This part joins a drone's landing gear to the flat plate above it. Four are fitted to each aircraft: 1,600 a year. It stays on the plate when the gear is taken off.

Take the plate's underside as datum. The gear's top rail is a 30 mm tube, with its axis 23 mm below. The plate has two 5.5 mm holes, 21 mm to each side of the rail's axis. A separate clamp half closes on the rail from below, with its two screws on those same lines, and there must be 1 mm between the halves, centred on the rail's axis. The rail has a 6 mm hole in its top, in the middle of your part, for locating it lengthwise and against turning.

If the aircraft lands on one skid, each socket takes 280 N upwards; in flight, 60 N pulls down. Expect water and dirt.

The shape is the same all along the rail, so I saw it from an extruded 6061-T6 profile: a flat-backed block with a half-round seat for the tube. Only holes remain to be made. Anodising keeps the wet off.

The block is 52 mm wide, which leaves 2.5 mm outside the M5 threads and 3.5 between them and the seat. It is 26 mm long, so 280 N on the 30 mm seat is well under 1 MPa. Each screw line is tapped 10 mm deep from above and from below. The block is 22.5 high, so the two threads stay apart, and the upper screws can stay tight while the lower half comes off.

A 5 mm hole runs through the 8 mm of metal over the rail. A spring pin in it reaches down into the rail's 6 mm hole, whose play takes up small errors of the welded gear.

The part in CadQuery (millimetres):

```python
"""Leg socket. It is screwed under the lower plate for good; its pin finds the top rail, and the cap is screwed on from below."""

import cadquery as cq

ARM_Z = 595
PLATE = 3
HOLDER_W = 48
DOWEL_D = 5
CLAMP_GAP = 1
LOWER_Z = ARM_Z - HOLDER_W / 2 - PLATE
RAIL_Z = 545
RAIL_D = 30
SOCKET_BOLT = 21
SOCKET_W = 52
SOCKET_T = 26
SOCKET_THREAD = 10
TAP_DRILL = {3: 2.5, 4: 3.3, 5: 4.2, 6: 5, 8: 6.8}


def clamp_half(bore, width, height, thickness):
    """Half of a clamp, with a flat back: the tube's axis is the origin."""
    tube = cq.Workplane("YZ").circle(bore / 2).extrude(thickness / 2, both=True)
    return (
        cq.Workplane("XY", origin=(0, 0, CLAMP_GAP / 2))
        .box(thickness, width, height - CLAMP_GAP / 2, centered=(True, True, False))
        .edges("|X")
        .fillet(1)
        .cut(tube)
    )


height = LOWER_Z - RAIL_Z
bolts = [(0, SOCKET_BOLT), (0, -SOCKET_BOLT)]
top = cq.Workplane("XY", origin=(0, 0, height))
bottom = cq.Workplane("XY", origin=(0, 0, CLAMP_GAP / 2))

result = (
    clamp_half(RAIL_D, SOCKET_W, height, SOCKET_T)
    .copyWorkplane(top)
    .pushPoints(bolts)
    .cboreHole(TAP_DRILL[5], 5, SOCKET_THREAD)
    .copyWorkplane(bottom)
    .pushPoints(bolts)
    .circle(5 / 2)
    .cutBlind(SOCKET_THREAD)
    .copyWorkplane(top)
    .hole(DOWEL_D, height)
)
```
